We need the beam that joins a drive wheel and a front castor on one side of a driverless cart carrier. It rocks 1.6 degrees each way, so that both stay on the floor.

Datum: the floor under the wheel axis, y forward, z up. The wheel axis is at z 75, the pivot at y 110, z 47, where a steel hub with a 30 mm seat goes through. The drive unit's bracket lies on the outer face, with 9 mm holes at y 66, z 36, 75 and 114, and 6 mm dowels at z 55 and 95. Its gearbox, 62 square about the wheel axis, stands inboard. The castor swivels at y 285, 3 mm outside the beam's outer face, under a 76 x 64 steel shelf, top at z 106, slotted for a 30 mm tab. Its wheel sweeps 66 mm around the swivel, up to z 75. At y 85 to 89 the beam passes a window 107 high, centred on z 75.

Peak castor load is 1,000 N upwards, as far forward as y 313. 800 a year, indoors.

All the interfaces lie in one plane, so a flat plate does the job: 10 mm S235, laser-cut, then drilled, tapped and reamed. Ten millimetres gives the M8 screws 1.25 diameters of thread and the dowels a firm press seat at 5.98.

The beam is 102 high, which leaves 2.6 mm above and below in the window; the swing uses less than 1 there. It starts at y 52, clear of the gearbox. In front, the lower edge slopes up from z 24 to z 106 to clear the swinging castor and leaves a nose 20 high.

That nose is the weak section. The load at y 313 acts 64 mm ahead of its root at y 249: 64 N m over 10 × 20²/6 = 667 mm³ is 96 MPa, against a yield of 235. With the wheel turned sideways, the load acts 5 + 3 + 28 = 36 mm outside the plate's middle and twists the nose: 36 N m over 0.246 × 20 × 10² = 492 mm³ is 73 MPa in shear, and the load's own shear adds 1.5 × 1,000/200 = 7.5. Together they count as 140 MPa in tension, the worst case, and yield is still 1.7 times that. A tab 30 long drops into the shelf's slot and locates it for welding. The hub's hole is 30.3, so the hub slides in before it is welded. A 44 mm hole in the web takes out 0.12 kg.

The model, in build123d:

```python
"""Rocker."""

from build123d import *

WALL_T = 4
SHIM_T = 1
TAB_L = 30
TAB_H = 5
WHEEL_D = 150
AXLE_Z = WHEEL_D / 2
LAP_Y = 66
BRACKET_BOLTS, DOWELS = [(LAP_Y, z) for z in (-39, 0, 39)], [(LAP_Y, z) for z in (-20, 20)]
DOWEL_SEAT = 5.98
FRONT_CASTER_Y = 285
CASTER_H = 100
CASTER_PLATE = (76, 64)
CASTER_SHIMS = 2  # the cart's rear castors have two shims under a 4 mm shelf; the front shelf's top is level with that one's
SHELF_Z = CASTER_H + CASTER_SHIMS * SHIM_T
SHELF_TOP = SHELF_Z + WALL_T
ROCKER_T = 10
ROCKER_TAIL = 52
ROCKER_H = 102
PIVOT_Y = 110
PIVOT_Z = 47
HUB_SEAT_D = 30
RIGHT = (1, 0, 0)

low, top = AXLE_Z - ROCKER_H / 2, AXLE_Z + ROCKER_H / 2
knee, nose = FRONT_CASTER_Y - CASTER_PLATE[1] / 2 - 4, FRONT_CASTER_Y + CASTER_PLATE[1] / 2 - 4
with BuildPart() as rocker:
    with BuildSketch(Plane.YZ) as face:
        Polygon((ROCKER_TAIL, low), (PIVOT_Y + 30, low), (knee, SHELF_TOP), (nose, SHELF_TOP), (nose, top), (ROCKER_TAIL, top), align=None)
        fillet([v for v in face.vertices() if abs(v.Y - SHELF_TOP) > 1], 5)
        with Locations((FRONT_CASTER_Y, SHELF_TOP - TAB_H / 2)):
            Rectangle(TAB_L, TAB_H)
        with Locations((PIVOT_Y, PIVOT_Z)):
            Circle(HUB_SEAT_D / 2 + 0.15, mode=Mode.SUBTRACT)
        with Locations((150, 88)):
            Circle(22, mode=Mode.SUBTRACT)
    extrude(amount=ROCKER_T / 2, both=True)
    for d, spots in ((8, BRACKET_BOLTS), (DOWEL_SEAT, DOWELS)):
        with Locations(*[Plane((0, y, AXLE_Z + z), z_dir=RIGHT) for y, z in spots]):
            Hole(d / 2)

result = rocker.part
```
